Design the right fist of a toy robot, 100,000 a year. It closes the end of the forearm and holds a block-shaped device on its inner side.

Datum: the forearm's axis where it meets the hand.
- The forearm is two shells that close sideways on a vertical seam through the axis. The outer shell's end wall has a slot 18.2 mm high, reaching 2.1 mm outboard of the seam.
- A 4.8 mm screw boss crosses the forearm on its axis, 7 mm inside the end.
- The fist is rolled 12° about the axis, palm down; the slot stays upright.
- The device has a 7 mm round peg, 7.6 mm long. It enters square to the rolled fist, 11 mm ahead of the datum and 1.5 mm below the axis. The device's face is 4.8 mm inboard.
- A child twists the hand about the forearm's axis with 0.34 N m.
- It must read as a closed fist with fingers and thumb.

The twist has to pass through a slot only 2.1 mm wide, so the tang comes first. At 2 × 18 mm it sees 3.2 × 340/(18 × 2²) = 15 MPa, which moulded ABS bears easily.

The tang reaches about 11 mm into the forearm. The screw boss passes through a hole in it, so the hand can't be pulled out once the shells close. The hole is 5.1 mm wide and 5.6 mm high, because it is cut square to the rolled fist and crosses the tang at 12°.

Inside the fist, the tang runs on as a web from wall to wall. This spreads the twist into the 1.3 mm shell. It also gives the peg a second support: the peg passes through side wall and web, so a push on the device bears on plastic and doesn't peel a bond.

The fist is hollow and open at the wrist for the core. Four fingers stand 2 mm proud, with a thumb beside them. The peg's hole and the tang's hole need side cores.

The model, in FreeCAD:

```python
"""Right hand. Its origin is the datum, 0.1 mm ahead of the forearm's end. The fist is drawn upright, so the tang leans 12 degrees."""

import FreeCAD as App
import Part
from FreeCAD import Vector
from math import cos, hypot, radians, sin, tan

WALL = 1.3
CORE_DRAFT = 0.6  # degrees, on ribs, bosses and bores
FIT = 0.1  # play round a tang or peg
BOSS_D = 4.8
UPPER_ARM, ELBOW_R, WRIST = 24, 16, 32
FOREARM_DROP = UPPER_ARM + ELBOW_R
ARM_SCREWS = [(0, -21), (-25, -FOREARM_DROP)]
TAB_T, TAB_W = 2, 18  # a hand's tang: 15 MPa under a child's twist
FIST = [(0, -4.6, 14.2, -12, 9.6, .82), (7, -4.3, 13.9, -11.8, 9.3, .84), (13, -4, 13.2, -11.5, 8.9, .86), (17, -3.6, 12, -11, 8.4, .88), (18.6, -2.6, 10.8, -10.1, 7.5, .88)]
HAND_ROLL = 12  # degrees, the palm down
FINGER_GAP, FINGER_RISE = 1, 2
POD_X, POD_PEG, POD_PEG_D = (-4.8, -19), (-11, -1.5), 7
POD_PEG_L = 7.6  # through the fist's wall and the web behind it


def lean(depth, angle):
    return abs(depth) * tan(radians(angle))


# sketches in (x, z) that rise toward -y, and in (y, z) that rise toward +x
AHEAD = App.Placement(Vector(0, 0, 0), App.Rotation(Vector(1, 0, 0), 90))
ASIDE = App.Placement(Vector(0, 0, 0), App.Rotation(Vector(1, 1, 1), 120))


def centred(u, v, width, height, r=0):
    u0, u1, v0, v1 = u - width / 2, u + width / 2, v - height / 2, v + height / 2
    return [(u0, v0, r), (u1, v0, r), (u1, v1, r), (u0, v1, r)]


def outline(corners, inset=0, height=0):
    """A closed convex wire through corners (u, v) or (u, v, radius), moved inward by inset."""
    points = [Vector(c[0], c[1], height) for c in corners]
    ends = []
    for k, point in enumerate(points):
        come = (point - points[k - 1]).normalize()
        go = (points[(k + 1) % len(points)] - point).normalize()
        bend = come.getAngle(go)
        inward = (go - come).normalize()
        point = point + inward * (inset / cos(bend / 2))
        radius = corners[k][2] if len(corners[k]) > 2 else 0
        if radius:
            radius = max(radius - inset, 0.2)
            run = radius * tan(bend / 2)
            ends.append((point - come * run, point + inward * (radius * (1 / cos(bend / 2) - 1)), point + go * run))
        else:
            ends.append((point,))
    edges = []
    for here, after in zip(ends, ends[1:] + ends[:1]):
        if len(here) > 1:
            edges.append(Part.Arc(*here).toShape())
        edges.append(Part.LineSegment(here[-1], after[0]).toShape())
    return Part.Wire(edges)


def tiers(plane, corners, *levels):
    """A block on the plane whose outline is set in at each (height, inset)."""
    wires = [outline(corners, inset, height) for height, inset in levels]
    return Part.makeLoft(wires, True, True).transformed(plane.toMatrix())


def drafted(plane, corners, start, end, angle):
    """A block from height start to end that narrows by the draft angle, or widens if that is negative."""
    return tiers(plane, corners, (start, 0), (end, lean(end - start, angle)))


def post(plane, at, d, start, end, angle):
    """A round of diameter d at height start that narrows toward end by the draft angle, or widens if that is negative."""
    cone = Part.makeCone(d / 2, d / 2 - lean(end - start, angle), end - start, Vector(at[0], at[1], start))
    return cone.transformed(plane.toMatrix())


def arch(a, b, rise, fullness):
    """Half a section from a to b. Fullness 0.55 is an ellipse and 1 nearly square."""
    middle, half = (a + b) * 0.5, (b - a) * 0.5
    poles = [a, a + rise * fullness, middle - half * fullness + rise, middle + half * fullness + rise, b + rise * fullness, b]
    curve = Part.BSplineCurve()
    curve.buildFromPolesMultsKnots(poles, [4, 2, 4], [0, 0.5, 1], False, 3)
    return curve.toShape()


def evened(rows, count):
    """Rows at even steps, on curves that pass through the given ones and never overshoot them."""
    steps = [hypot(b[0] - a[0], max(abs(v - u) for u, v in zip(a[1:], b[1:]))) for a, b in zip(rows, rows[1:])]
    rates = [[(v - u) / h for u, v in zip(a, b)] for a, b, h in zip(rows, rows[1:], steps)]
    slopes = [rates[0]]
    for a, b in zip(rates, rates[1:]):
        slopes.append([2 * p * q / (p + q) if p * q > 0 else 0 for p, q in zip(a, b)])
    slopes.append(rates[-1])
    run, out = [0], []
    for step in steps:
        run.append(run[-1] + step)
    for i in range(count):
        s = i * run[-1] / (count - 1)
        k = min(sum(r <= s for r in run), len(steps)) - 1
        t, h = (s - run[k]) / steps[k], steps[k]
        out.append([(1 + 2 * t) * (1 - t) ** 2 * a + t * (1 - t) ** 2 * h * p + t * t * (3 - 2 * t) * b + t * t * (t - 1) * h * q
                    for a, b, p, q in zip(rows[k], rows[k + 1], slopes[k], slopes[k + 1])])
    return out


def stations(rows, inward, inset, count, first, last):
    """Even rows from first to last on the surface that lies inset below the given one; inward is the sign of each size."""
    fine = evened(rows, 300)
    places = [row[0] for row in fine]

    def size(s, column):
        k = min(max(sum(place <= s for place in places), 1), len(fine) - 1)
        return fine[k - 1][column] + (fine[k][column] - fine[k - 1][column]) * (s - places[k - 1]) / (places[k] - places[k - 1])

    def moved(s, column, sign):
        if not sign:
            return size(s, column)
        return sign * max(sign * size(s + inset * sin(radians(a)), column) + inset * cos(radians(a)) for a in range(-85, 86, 5))

    spots = [first + (row[0] - places[0]) * (last - first) / (places[-1] - places[0]) for row in evened(rows, count)]
    return [(s, *(moved(s, k + 1, sign) for k, sign in enumerate(inward))) for s in spots]


def pebble(plane, rows, inset=0, count=9):
    """A rounded body through contours (height, u from, u to, v from, v to, fullness). An inset one leaves a wall at the last end and runs out at the first."""
    wires = []
    for height, u0, u1, v0, v1, fullness in stations(rows, (1, -1, 1, -1, 0), inset, count, rows[0][0] - inset, rows[-1][0] - inset):
        a, b = Vector(u0, (v0 + v1) / 2, height), Vector(u1, (v0 + v1) / 2, height)
        rise = Vector(0, (v1 - v0) / 2, 0)
        wires.append(Part.Wire([arch(a, b, rise, fullness), arch(b, a, rise * -1, fullness)]))
    return Part.makeLoft(wires, True, False, False, 8).transformed(plane.toMatrix())


def tang_hole():
    """Square to the fist, and so longer in a tang that is rolled."""
    d, slant = BOSS_D + .3, tan(radians(HAND_ROLL))
    return drafted(ASIDE, centred(ARM_SCREWS[1][0] + WRIST + FIT, -slant * TAB_T / 2, d, d + TAB_T * slant + .1, d / 2 - .1), -2, TAB_T + 2, 0)


def hand_socket():
    """The two holes for the pod's peg."""
    return post(ASIDE, POD_PEG, POD_PEG_D + FIT, -6, POD_X[0] + POD_PEG_L + .4, CORE_DRAFT)


def hand():
    """A fist, about the wrist; built as a left one."""
    rows, reach = FIST, ARM_SCREWS[1][0] + WRIST + 4.4
    knuckles, x0, x1, z0, z1, _ = rows[-1]
    pitch = (z1 - z0) / 4
    part = pebble(AHEAD, rows)
    for k in range(4):  # fingers
        finger = centred((x0 + x1) / 2, z0 + (k + .5) * pitch, x1 - x0 + .6, pitch - FINGER_GAP, 1.5)
        part = part.fuse(tiers(AHEAD, finger, (knuckles - 3, 0), (knuckles + FINGER_RISE - .9, .1), (knuckles + FINGER_RISE - .25, .5), (knuckles + FINGER_RISE, 1.1)))
    profile = Part.Face(outline([(0, 0), (4, 0), (3.6, 9, 8), (2.6, 15, 2), (0, 15.6)]))
    thumb = profile.revolve(Vector(0, 0, 0), Vector(0, 1, 0), 360)
    thumb = thumb.transformed(App.Placement(Vector(rows[0][1] + 5.5, 0, 8), App.Rotation(Vector(1, 0, 0), 180)).toMatrix())
    part = part.fuse(thumb).removeSplitter()
    part = part.cut(pebble(AHEAD, rows, WALL))

    # a web from wall to wall of the fist runs on into the wrist
    rolled = App.Placement(Vector(0, 0, 0), App.Rotation(Vector(0, 1, 0), HAND_ROLL)) * AHEAD
    web = drafted(rolled, centred(FIT / 2 + TAB_T / 2, 0, TAB_T, 2 * TAB_W), 0, knuckles, -CORE_DRAFT)
    web = web.common(pebble(AHEAD, rows, WALL / 2))
    tang = drafted(rolled, centred(FIT / 2 + TAB_T / 2, 0, TAB_T, TAB_W), 0, -reach, CORE_DRAFT)
    tang = web.fuse(tang).removeSplitter()

    part = part.fuse(tang).removeSplitter()
    return part.cut(tang_hole()).cut(hand_socket())


result = hand().mirror(Vector(0, 0, 0), Vector(1, 0, 0))
Part.show(result)
```
